A floor robot's brush roller is driven by gears at its end, and this tub holds them in grease. Datum: the roller's axis on the brush housing's end face, x forward, y up, depth away from the housing. The motor lies on the housing's side at (−14, 37.3): 27.7 mm across, with a 10 mm boss and two M2.5 face holes 16 mm apart. Two 2 × 10 mm pins carry gears: at (−5.6, 24.9) a 24.7 mm wheel from depth 2.2, and at (8.6, 18.5) a 24.8 mm wheel from 5.4. The output gear, 18.3 mm across, turns at (0, 0) in a 12 × 18 × 4 mm bearing at depth 1 to 5; the roller's square end enters through it. A cover closes the tub at 9.8 and holds the far ends of both pins and of the output gear. The housing takes ST2.2 screws at (25.5, 25) and (−25, 17). Jammed, the output carries 0.25 N·m, or 30 N at its teeth. 200,000 a year.

Shaft centres must hold under 30 N of tooth load beside a warm motor. Glass-filled nylon is stiff enough for that and resists grease. Moulding puts every seat in one piece, so the centres repeat from part to part.

The tub follows the gears as a taut outline with at least 0.5 mm of air round them and walls of 1.6 to 1.8 mm. Its rim stands 1.2 mm past the cover's seat and laps round the cover, which holds the grease in.

The pins press into blind holes 1.98 mm across that stop 0.8 mm short of the outside, so no grease creeps out. Pads round them carry each gear 0.2 mm below its working level. A raised ring grips the bearing with 0.04 mm of interference, and the floor beneath is open 15.4 mm wide for the roller's end.

The motor's boss centres in a 10.1 mm hole, and its screws pass the floor from inside. Three bosses take the cover's screws. Two flat ears reach the housing's screw points outside the tub, so the closed drive can be fitted as a unit.

CAD program (CadQuery, mm):

```python
"""Roller gear case."""

import math
import cadquery as cq

DRAFT = 0.6
CASE_DRAFT = 0.7
RIB_ROOT = 0.5  # radius at the foot of a rib; inside corners of walls have half the wall
FINE_PILOT, FINE_CLEAR, FINE_BOSS = 1.7, 2.5, 4.4  # for ST2.2 screws


def polar(r, angle, at=(0, 0)):
    return at[0] + r * math.cos(math.radians(angle)), at[1] + r * math.sin(math.radians(angle))


def bearing_of(a, b):
    return math.degrees(math.atan2(b[1] - a[1], b[0] - a[0]))


def meeting(a, ra, b, rb, turn):
    """The point ra from a and rb from b, left (1) or right (-1) of the line between them."""
    d = math.dist(a, b)
    return polar(ra, bearing_of(a, b) + turn * math.degrees(math.acos((ra**2 + d**2 - rb**2) / (2 * ra * d))), a)


def level(z):
    return cq.Workplane("XY", origin=(0, 0, z))


def belt(circles, z=0.0, grow=0.0):
    """The taut outline round circles ((x, y), r)."""
    circles = [(at, r + grow) for at, r in circles]

    def reach(c, a):
        return c[0][0] * math.cos(math.radians(a)) + c[0][1] * math.sin(math.radians(a)) + c[1]

    outer = [max(circles, key=lambda c: reach(c, a + 0.5)) for a in range(360)]
    ring = [c for c, before in zip(outer, [outer[-1], *outer]) if c is not before]
    ways = [
        bearing_of(a[0], b[0]) - math.degrees(math.acos((a[1] - b[1]) / math.dist(a[0], b[0])))
        for a, b in zip(ring, [*ring[1:], ring[0]])
    ]
    path = level(z).moveTo(*polar(ring[0][1], ways[-1], ring[0][0]))
    for k, (at, r) in enumerate(ring):
        first, last = ways[k - 1], ways[k - 1] + (ways[k] - ways[k - 1]) % 360
        path = path.threePointArc(polar(r, (first + last) / 2, at), polar(r, last, at))
        if k < len(ring) - 1:
            following = ring[k + 1]
            path = path.lineTo(*polar(following[1], last, following[0]))
    return path.close()


def slot(a, b, width, z=0.0):
    return belt([(a, width / 2), (b, width / 2)], z)


CASE_WALL = 1.8
GEAR_GAP = 0.7
PIN_D = 2
LEVEL_A = (2.2, 4.2)
LEVEL_B = (4.7, 7.7)
HEAD_DEEP = 9.8
HEAD_LEVEL = (5.4, 9.5)
SOCKET_BEARING = (12, 18, 4)
MODULES, PINION_TEETH, BIG_TEETH = (0.5, 0.6, 0.8), 12, 48
IDLER_TEETH = 40
SOCKET_TEETH = 28
MOTOR_SEAT_R = 13.4
ROLLER_MOTOR = (27.7, 38, 10, 2.3, 2.5, 16)
PIN_FLOOR = 0.8  # the floors of the pins' blind holes


def spacing(stage, a, b):
    return MODULES[stage] * (a + b) / 2


def case_r(stage, teeth):
    return MODULES[stage] * (teeth / 2 + 1) + GEAR_GAP + CASE_WALL


FIRST_SPAN = spacing(0, PINION_TEETH, BIG_TEETH)
HEAD_MOTOR, HEAD_IDLER = (-14, 37.3), polar(spacing(1, IDLER_TEETH, SOCKET_TEETH), 65)
HEAD_SHAFTS = [
    HEAD_MOTOR,
    meeting(HEAD_IDLER, spacing(1, PINION_TEETH, IDLER_TEETH), HEAD_MOTOR, FIRST_SPAN, 1),
    HEAD_IDLER,
    (0, 0),
]
HEAD_SCREWS, HEAD_EARS = [(-14, 6), (10, 37), (14.5, 2.5)], [(25.5, 25), (-25, 17)]
HEAD_HULL = [
    *zip(HEAD_SHAFTS, (MOTOR_SEAT_R + 0.6, case_r(0, BIG_TEETH), case_r(1, IDLER_TEETH), case_r(1, SOCKET_TEETH))),
    *((at, 3.6) for at in HEAD_SCREWS),
]


def motor_screws(shafts, size):
    return [polar(size[5] / 2, bearing_of(*shafts[:2]) + turn, shafts[0]) for turn in (90, -90)]


# Tub with ears
case = belt(HEAD_HULL).extrude(HEAD_DEEP + 1.2, taper=CASE_DRAFT)
for at, inner in zip(HEAD_EARS, ((14, 22), (-12, 19))):
    case = case.union(slot(at, inner, 7).extrude(CASE_WALL))
room = (
    belt(HEAD_HULL, CASE_WALL, -CASE_WALL)
    .extrude(HEAD_DEEP, taper=-CASE_DRAFT)
    .faces("<Z")
    .edges()
    .fillet(CASE_WALL / 2)
)
case = case.cut(room)

# Screw bosses, with a radius at the root
boss_r = FINE_BOSS / 2 + 0.1
brim = boss_r + RIB_ROOT + 0.05
slope = math.radians(CASE_DRAFT)
run = RIB_ROOT / math.tan(math.radians(90 + CASE_DRAFT) / 2)
boss = (
    cq.Workplane("XZ")
    .moveTo(0, CASE_WALL - 0.5)
    .lineTo(brim, CASE_WALL - 0.5)
    .lineTo(brim, CASE_WALL)
    .lineTo(boss_r + run, CASE_WALL)
    .tangentArcPoint((boss_r - run * math.sin(slope), CASE_WALL + run * math.cos(slope)), relative=False)
    .lineTo(boss_r - (HEAD_DEEP - CASE_WALL) * math.tan(slope), HEAD_DEEP)
    .lineTo(0, HEAD_DEEP)
    .close()
    .revolve(360, (0, 0), (0, 1))
)
for x, y in HEAD_SCREWS:
    case = case.union(boss.translate((x, y, 0)))

# Lapped rim
case = case.cut(belt(HEAD_HULL, HEAD_DEEP, -1).extrude(2))

# Rests round the pins
for at, gear_level in zip(HEAD_SHAFTS[1:3], (LEVEL_A, HEAD_LEVEL)):
    case = case.union(level(1).pushPoints([at]).circle(2.3).extrude(gear_level[0] - 1.2, taper=CASE_DRAFT))

# Motor seat and pin holes
case = case.cut(level(-1).pushPoints([HEAD_MOTOR]).circle(ROLLER_MOTOR[2] / 2 + 0.05).extrude(CASE_WALL + 1))
case = case.cut(
    level(-1)
    .pushPoints(motor_screws(HEAD_SHAFTS, ROLLER_MOTOR))
    .circle(ROLLER_MOTOR[4] / 2 + 0.2)
    .extrude(CASE_WALL + 1)
)
case = case.cut(level(PIN_FLOOR).pushPoints(HEAD_SHAFTS[1:3]).circle(PIN_D / 2 - 0.01).extrude(LEVEL_B[0]))

# Cored holes for tapping screws, and clear holes in the ears
case = case.cut(level(HEAD_DEEP).pushPoints(HEAD_SCREWS).circle(FINE_PILOT / 2).extrude(-7.6, taper=DRAFT))
case = case.cut(level(0).pushPoints(HEAD_EARS).circle(FINE_CLEAR / 2).extrude(CASE_WALL))

# Socket bearing seat
r, top = SOCKET_BEARING[1] / 2, 1 + SOCKET_BEARING[2]
case = case.union(level(1).circle(r + 1.6).extrude(top - 1, taper=CASE_DRAFT))
bearing = (
    cq.Workplane("XZ")
    .polyline([(0, 0), (r - 1.3, 0), (r - 1.3, 1), (r - 0.02, 1), (r - 0.02, top - 0.3), (r + 0.3, top), (0, top)])
    .close()
    .revolve(360, (0, 0), (0, 1))
)  # a 6701 bearing
case = case.cut(bearing)

result = case
```
